This piece carries paint forward through the head of a spray gun and clamps the head together. Measured forward from the body's front face, the body has an M10 x 1 thread down to 14.5 mm behind it. A gasket seals on a 10.5 mm shank, and a baffle with a 10.6 mm bore ends at 13 mm and must be clamped there. Air arrives in the baffle's groove, 13 to 19 mm across, and must pass into the air cap, which lets it out through a 4.9 mm² ring gap and two 0.8 mm jets. The cap seats on a cone, 21 mm across at 16 mm and 19 mm at 17.7 mm; its cavity is 19 mm wide up to 23 mm, then narrows to 12 mm at 28 mm. A separate tip, 7.04 mm across, is pressed in from the front up to its shoulder at 27 mm, and reaches back to 18 mm. A 2.5 mm needle runs through and can push the tip forward with 1 kN. The piece is unscrewed for washing in solvent. Yearly need: 50,000.

Paint, solvent and frequent unscrewing point to stainless steel; 303 turns well and is passivated afterwards. An M10 stud, 13 mm long, pulls a 21 mm flange down on the baffle. The flange's front edge is the cap's cone.

Six 1.8 mm holes at 8.1 mm radius sit over the baffle's groove. Together they give 15 mm², three times the cap's ring gap, so they do not throttle it. The 5.5 mm bore leaves 19 mm² for paint round the needle. It opens to 7 mm for the tip, 0.04 mm under the tip's size, with a small lead-in at the mouth.

Ahead of the flange, a 12.4 mm neck has six flats, 11 mm across, for a spanner, and still clears the cap's cavity. The weakest section is the thread relief, 8.7 mm outside and 5.5 mm inside: 1,000 N / 36 mm² = 28 MPa from the needle. Tightening loads it more: 8 N·m on the M10 thread pulls with about 8 / (0.2 × 0.010) = 4,000 N. Together that is 5,000 N / 36 mm² = 140 MPa, or about 155 MPa with the twist. Annealed 303 yields at 190 MPa or more, so the nozzle is tightened to 8 N·m and no further.

The model, in FreeCAD:

```python
"""Nozzle."""

import math
import FreeCAD as App
import Part
from FreeCAD import Vector

M10_D, M10_RELIEF = 10, 8.7
NECK = 1.5

NOZZLE_STUD = 13
BAFFLE_FACE = 13
SHANK_D = 10.5
CHAMBER_D = 19
NOZZLE_D = 21
CAP_BACK, CAP_FLANGE, NOZZLE_BORE, NOZZLE_FACE, TIP_SEAT, TIP_BACK = 16, 17.7, 5.5, 27, 7, 18
NOZZLE_HEX, NOZZLE_HOLES = (11, CAP_FLANGE + 1), (8.1, 6, 1.8)  # across flats, from z; radius, count, diameter
CAP_SEAT = [(NOZZLE_D, CAP_BACK), (CHAMBER_D, CAP_FLANGE)]

# Profiles as (diameter, z)
STUD = [(M10_RELIEF, -NOZZLE_STUD), (M10_D, (M10_D - M10_RELIEF) / 2 - NOZZLE_STUD), (M10_D, -NECK),
        (M10_RELIEF, -NECK), (M10_RELIEF, 0)]
NOZZLE = [*STUD, (M10_D, 0), (SHANK_D, 0.5), (SHANK_D, BAFFLE_FACE), (NOZZLE_D, BAFFLE_FACE), *CAP_SEAT,
          (12.4, CAP_FLANGE), (12.4, 24.8), (8.6, NOZZLE_FACE)]
NOZZLE_IN = [(NOZZLE_BORE, -NOZZLE_STUD), (NOZZLE_BORE, TIP_BACK - 0.3), (TIP_SEAT, TIP_BACK - 0.3),
             (TIP_SEAT, NOZZLE_FACE - 0.2), (TIP_SEAT + 0.4, NOZZLE_FACE)]

across, start = NOZZLE_HEX
radius, count, d = NOZZLE_HOLES

# Everything outside the hexagon, above the flange
corner = across / 2 / math.cos(math.radians(30))
hexagon = Part.makePolygon([
    Vector(corner * math.cos(math.radians(60 * i)), corner * math.sin(math.radians(60 * i)), start)
    for i in range(7)
])
flats = Part.makeCylinder(NOZZLE_D / 2, NOZZLE_FACE - start, Vector(0, 0, start)).cut(
    Part.Face(hexagon).extrude(Vector(0, 0, NOZZLE_FACE - start))
)

holes = []
for i in range(count):
    angle = math.radians(90 + i * 360 / count)
    holes.append(Part.makeCylinder(d / 2, NOZZLE_FACE, Vector(radius * math.cos(angle), radius * math.sin(angle), 0)))

points = [Vector(diameter / 2, 0, z) for diameter, z in NOZZLE + NOZZLE_IN[::-1]]
profile = Part.Face(Part.makePolygon(points + points[:1]))
nozzle = profile.revolve(Vector(0, 0, 0), Vector(0, 0, 1), 360).cut(flats).cut(holes)

result = nozzle
Part.show(result)
```
